A chiller that runs continuously must not lose its mains because someone tugs the cord, so the plug has to be held in its C20 inlet and released only with a screwdriver. From the inlet's centre on the panel's outer face, the plug's body stands straight out and measures up to 32 mm wide and 25 mm high; the inlet's own flange lies behind the panel, with 3.4 mm holes through both at 21 mm to the left and right. There is room for 30 mm to each side and 32 mm upward, where a spare socket's knockout begins. The part sits indoors, 1,500 are needed a year, and plugs differ a little in size, so it must tighten onto them.

The plug has to be gripped all round, and plugs vary, so I make an open band that a screw draws shut. It is laser-cut from 0.8 mm DC01 steel, bent and blackened. Sheet this thin flexes enough to close on the plug.

The band is 32 × 25.2 mm inside, with corners of about 5 mm radius, and grips the plug over a width of 12.6 mm. Its ends turn up as two ears with a 3.6 mm gap between them. An M3 screw across the ears closes that gap, so the band can shorten by up to 3.6 mm. The ears end about 24 mm above the centre, well below the knockout.

Two feet, 10 mm wide, are folded out from the band's edge onto the panel. Their holes are 42 mm apart, on the inlet's own screws, so the same two screws hold inlet and clamp and the panel needs no extra holes. The feet reach 26 mm to each side.

The model, in CadQuery:

```python
"""Plug clamp."""

import cadquery as cq

INLET_HOLES = 42
BAND, BAND_W, BAND_HALF = 0.8, 15, (16.4, 13)  # plug clamp


def mirrored(points):
    return [(-a, b) for a, b in points[::-1]] + points


x, y = BAND_HALF
z = 2 * BAND + 0.8


def loop(side):
    """Block inside the band's middle line, grown by side."""
    a, b, neck = x + side, y + side, 2.2 + side
    return (
        cq.Workplane("XY", origin=(0, 0, z))
        .polyline(mirrored([(a, -b), (a, b), (neck, b), (neck, y + 11)]))
        .close()
        .extrude(BAND_W - z)
        .edges("|Z and (<X or >X)")
        .fillet(5.5 + side)
        .edges("|Z")
        .filter(lambda e: abs(e.Center().x) < 3 and e.Center().y < y + 5)
        .fillet(1.2 - side)
    )


clamp = loop(BAND / 2).cut(loop(-BAND / 2))

# Sheet folded into a foot
inner, outer = x - BAND / 2, x + BAND / 2
foot = (
    cq.Workplane("XZ", origin=(0, 5, 0))
    .polyline([(inner, 5), (inner, 0), (26, 0), (26, BAND), (outer, BAND), (outer, 5)])
    .close()
    .extrude(10)
    .edges(cq.selectors.NearestToPointSelector((inner, 0, 0)))
    .fillet(1.5 * BAND + BAND / 2)
    .edges(cq.selectors.NearestToPointSelector((outer, 0, BAND)))
    .fillet(1.5 * BAND - BAND / 2)
)
clamp = clamp.union(foot).union(foot.mirror("YZ"))

# Holes through the sheets that lie under fasteners
fasteners = (
    cq.Workplane("XY", origin=(0, 0, -1))
    .pushPoints([(INLET_HOLES / 2, 0), (-INLET_HOLES / 2, 0)])
    .circle(3.4 / 2)
    .extrude(9)
)
screw = cq.Workplane("YZ", origin=(-5, y + 6.5, 9)).circle(3.4 / 2).extrude(10)

result = clamp.cut(fasteners).cut(screw)
```
